Eight guide rollers let a lift truck's mast and fork carriage run up and down. Each needs a short axle standing out from a structural steel plate. Take the plate's face as datum.

- Plate: a seat 20 mm across, right through in half of them, else 8 deep with a 7.5 mm hole beyond.
- Roller: bore 30, inner ring 18 wide, starting 8 mm from the face. The recess round the inner ring is 52 across.
- Opposite: a rail's web, 35 mm from the face. A guide screw M20 × 18 with a 6 mm hexagon right through it slides on that web, and its tip stands at 34.5. A fitter sets it with a key from behind the plate.

The roller's load acts 19 mm from the face: 12.4 kN standing, 15.5 kN in travel. The roller must come off for service. We need 1,200 a year.

The roller's bore sets a 30 mm journal, and everything else lies on one axis, so the axle is turned from bar. S355 is strong enough and welds to the plate.

A spigot of 19.9 by 7 centres it in the seat. The 40 mm collar spaces the roller 8 from the face, fits inside the 52 recess and gives the weld a wide root. A circlip groove at 26 holds the inner ring and frees it for service.

The end stops at 31, which is 4 short of the web. An M20 thread 18 deep takes the guide screw, with 14.5 mm of it engaged at the set position. A 7.5 hole through the rest passes the key, which is 6.9 over its corners.

The weakest section is at the collar, where the thread's 17.5 drilling hollows the journal: 15.5 kN × 11 mm / 2,344 mm³ = 73 MPa.

The model, in build123d:

```python
"""Stub axle."""

import math
from functools import cache
from build123d import *

PITCH = {3: 0.5, 4: 0.7, 5: 0.8, 6: 1.0, 8: 1.25, 10: 1.5, 12: 1.75, 16: 2.0, 20: 2.5}  # metric coarse threads
CLIP = {12: (11.5, 1, 3.3, 1.8, 1.7, 3.3), 20: (19, 1.2, 4, 2.6, 2, 3.6), 25: (23.9, 1.2, 4.4, 3, 2, 4.2), 30: (28.6, 1.5, 5, 3.5, 2, 4.2)}  # DIN 471: groove, thick, lug, wide, eye, gap
SEAT = 0.01  # k6 shafts stand this much over a bearing's bore, and N7 seats under its outside
STUB_D, STUB_PILOT, STUB_SEAT, STUB_SHOULDER, STUB_RING = 30, 20, 8, 8, 18
THRUST_M = 20
KEY_HOLE = 7.5
WAY = {"x": Vector(1, 0, 0), "y": Vector(0, 1, 0), "z": Vector(0, 0, 1)}
SKETCH_ON = {"x": Plane.YZ, "y": Plane.XZ, "z": Plane.XY}
CUT = Mode.SUBTRACT


def outline(corners):
    """A sketch face through corners (u, v), or (u, v, radius) where it is rounded."""
    points, runs = [Vector(*c[:2]) for c in corners], []
    for k, (corner, here) in enumerate(zip(corners, points)):
        if len(corner) < 3 or not corner[2]:
            runs.append([here])
            continue
        back, on = (points[k - 1] - here).normalized(), (points[(k + 1) % len(points)] - here).normalized()
        half = math.acos(back.dot(on)) / 2
        reach = corner[2] / math.tan(half)
        runs.append([here + back * reach, here + (back + on).normalized() * corner[2] * (1 / math.sin(half) - 1), here + on * reach])
    edges = []
    for before, run in zip(runs[-1:] + runs, runs):
        if (run[0] - before[-1]).length > 1e-6:
            edges.append(Edge.make_line(before[-1], run[0]))
        if len(run) == 3:
            edges.append(Edge.make_three_point_arc(*run))
    return Face(Wire(edges))


def pad(axis, start, end, *sketches, mode=Mode.ADD):
    """Extrudes sketches from start to end along an axis. They are drawn in (y, z), (x, z) or (x, y)."""
    faces = [Pos(WAY[axis] * start) * (SKETCH_ON[axis] * (s if isinstance(s, Face) else outline(s))) for s in sketches]
    extrude(faces, amount=end - start, dir=WAY[axis], mode=mode)


def boss(axis, start, end, d, centres=((0, 0),), mode=Mode.ADD):
    pad(axis, start, end, *[Pos(*c) * Face(Wire.make_circle(d / 2)) for c in centres], mode=mode)


def holes(axis, start, end, d, centres=((0, 0),)):
    boss(axis, start, end, d, centres, CUT)


def blind(axis, face, depth, d, centres=((0, 0),)):
    """Drilled holes that end in the drill's point; depth is signed along the axis."""
    way = WAY[axis] * math.copysign(1, depth)
    drill = Solid.revolve(Plane.XZ * outline([(0, 0), (d / 2, 0), (d / 2, abs(depth)), (0, abs(depth) + 0.3 * d)]), 360, Axis.Z)
    add([Plane(SKETCH_ON[axis].from_local_coords(c) + WAY[axis] * face, z_dir=way) * drill for c in centres], mode=CUT)


def tapped(axis, face, depth, m, centres=((0, 0),)):
    """Blind threads, drilled three pitches deeper."""
    blind(axis, face, depth + math.copysign(3 * PITCH[m], depth), round(m - PITCH[m] + 0.01, 1), centres)
    holes(axis, face, face + depth, m, centres)


def lathe_corners(profile):
    """(radius, z) corners of a half section given as (diameter, z), or (diameter, z, chamfer)."""
    points, corners = [Vector(p[0] / 2, p[1]) for p in profile], []
    for k, (p, here) in enumerate(zip(profile, points)):
        near = [here + (q - here).normalized() * p[2] for q in (points[k - 1], points[(k + 1) % len(points)])] if len(p) > 2 else [here]
        corners += [(q.X, q.Y) for q in near]
    return corners


def turned(profile, axis="z", mode=Mode.ADD, centre=(0, 0)):
    """Revolves a half section about an axis."""
    origin = SKETCH_ON[axis].from_local_coords(centre)
    plane = Plane(origin, z_dir=WAY[axis])
    revolve(plane * (Plane.XZ * outline(lathe_corners(profile))), Axis(origin, WAY[axis]), mode=mode)


def clip_groove(d, z, way=1):
    """Corners of a circlip's groove that begins at z, in the order of a profile that runs that way."""
    root, t = CLIP[round(d)][:2]
    return [(d, z), (root, z), (root, z + way * (t + 0.1)), (d, z + way * (t + 0.1))]


STUB_END = STUB_SHOULDER + STUB_RING
STUB_TOP, STUB_THREAD = STUB_END + 5, 18
STUB_AXLE = [(0, 1 - STUB_SEAT), (STUB_PILOT - 0.1, 1 - STUB_SEAT, 1), (STUB_PILOT - 0.1, 0), (40, 0), (40, STUB_SHOULDER, 0.5), (STUB_D + SEAT, STUB_SHOULDER),
             *clip_groove(STUB_D + SEAT, STUB_END), (STUB_D + SEAT, STUB_TOP, 1), (0, STUB_TOP)]


@cache
def make_stub_axle():
    with BuildPart() as stub:
        turned(STUB_AXLE)
        tapped("z", STUB_TOP, -STUB_THREAD, THRUST_M)
        holes("z", STUB_AXLE[0][1], STUB_TOP, KEY_HOLE)
    return stub.part


result = make_stub_axle()
```
